Behind the lid of our strip processor the hood's roof has an opening over the drive. Design the cover that closes it. It carries nothing but a hand wiping it.

Distances are from the machine's front face and centre line, heights from the hood's top.
- The opening is 446 mm wide and ends 430 mm back. Ahead of 358 mm back it is 559 mm wide, and a bevel takes that edge to 362 mm at the recess's floor.
- Round it the hood has a recess 1 mm deep, 493 mm wide, from 325 mm back to the rear. 5 mm holes go through it at ±234 mm, 370 and 425 mm back.
- The lid's rear edge is 325 mm back, its underside 2 mm below the hood's top. It swings up 100° about an axis 346 mm back and 6 mm below the top. At each side an ear of the lid, 246 to 278 mm from the centre line, runs on to 350 mm back and dips into the opening as the lid swings.
- The head travels underneath, 13 mm below the top.

Spilt liquid must not fall straight through the gap behind the lid. No screw heads on top, please: they collect dirt. 500 a year.

The lid's hinge axis lies behind this cover's front edge, so the lid swings round that edge. I put the edge 327 mm back. Its corner is then √(19² + 6²) = 19.9 mm from the axis, while the lid's rear edge never comes nearer than 21 mm, so it passes 1 mm clear.

That leaves a 2 mm gap when the lid is shut. Below it the sheet steps down 10 mm and runs forward as a lip, 8 mm past the lid's rear edge, so between the ears nothing falls straight in. Behind each ear, though, the cover leaves 8 mm of the opening bare, from 350 to 358 mm back, and a spill there would fall straight through. The ear swings through this gap, so no sheet metal can close it. I've asked the hood's designer for a 1 mm rubber flap at each side, 36 mm wide and 20 mm long, glued under the hood's roof from 358 to 370 mm back. Its free 8 mm reach forward to the ear's end, and it runs from 243.5 to 279.5 mm from the centre line, so it spans the whole 34.5 mm between the cover's edge and the opening's side. The ear bends it down as the lid opens. At 100° the ear's corner is 5.3 mm below the roof's underside and 4.8 mm ahead of its edge, so the flap slopes under it to about 12.6 mm below the hood's top, just above the head. The hood doesn't have these flaps yet, and it needs them before the cover is made: until then a spill behind the ears still falls straight through. The slits beside each ear, 1 mm on the cover's side and 1.5 mm on the hood's, stay open, and a spill can still fall through them. The lip's underside is 11 mm below the hood's top, at least 2 mm above the moving head. The step also stiffens the front edge, which nothing supports across the opening.

The cover is DC01 steel, laser-cut, bent and powder-coated. At 1 mm thick it lies flush in the recess. It is 490 mm wide, 1 mm clear of each ear, and from 362 mm back it rests 22 mm on the hood at each side. Four 3 mm holes take studs pressed in before coating, so the top stays smooth.

The part in CadQuery (millimetres):

```python
"""Top cover.

x runs from the centre line, y back from the front face, and z up from the table
under the machine's feet, so the hood's top is at z = HEIGHT.
"""

import cadquery as cq

DEPTH = 446
HEIGHT = 384
THIN = 1
LID_X = 278
LID_BACK = 325
EAR_W = 32
COVER_X = LID_X - EAR_W - 1
COVER_STUDS = [(s * (COVER_X - 11), y) for s in (-1, 1) for y in (370, 425)]

# Sheet with bends of inside radius THIN
cover = (
    cq.Workplane("YZ")
    .moveTo(DEPTH - 5, HEIGHT)
    .lineTo(LID_BACK + 2 + 2 * THIN, HEIGHT)
    .tangentArcPoint((-2 * THIN, -2 * THIN))
    .lineTo(LID_BACK + 2, HEIGHT - 10 + THIN)
    .tangentArcPoint((-THIN, -THIN))
    .lineTo(LID_BACK - 8, HEIGHT - 10)
    .lineTo(LID_BACK - 8, HEIGHT - 10 - THIN)
    .lineTo(LID_BACK + 2 - THIN, HEIGHT - 10 - THIN)
    .tangentArcPoint((2 * THIN, 2 * THIN))
    .lineTo(LID_BACK + 2 + THIN, HEIGHT - 2 * THIN)
    .tangentArcPoint((THIN, THIN))
    .lineTo(DEPTH - 5, HEIGHT - THIN)
    .close()
    .extrude(COVER_X, both=True)
)

# Stud holes
cover = (
    cover.copyWorkplane(cq.Workplane("XY", origin=(0, 0, HEIGHT)))
    .pushPoints(COVER_STUDS)
    .hole(3, 2 * THIN)
)

result = cover
```
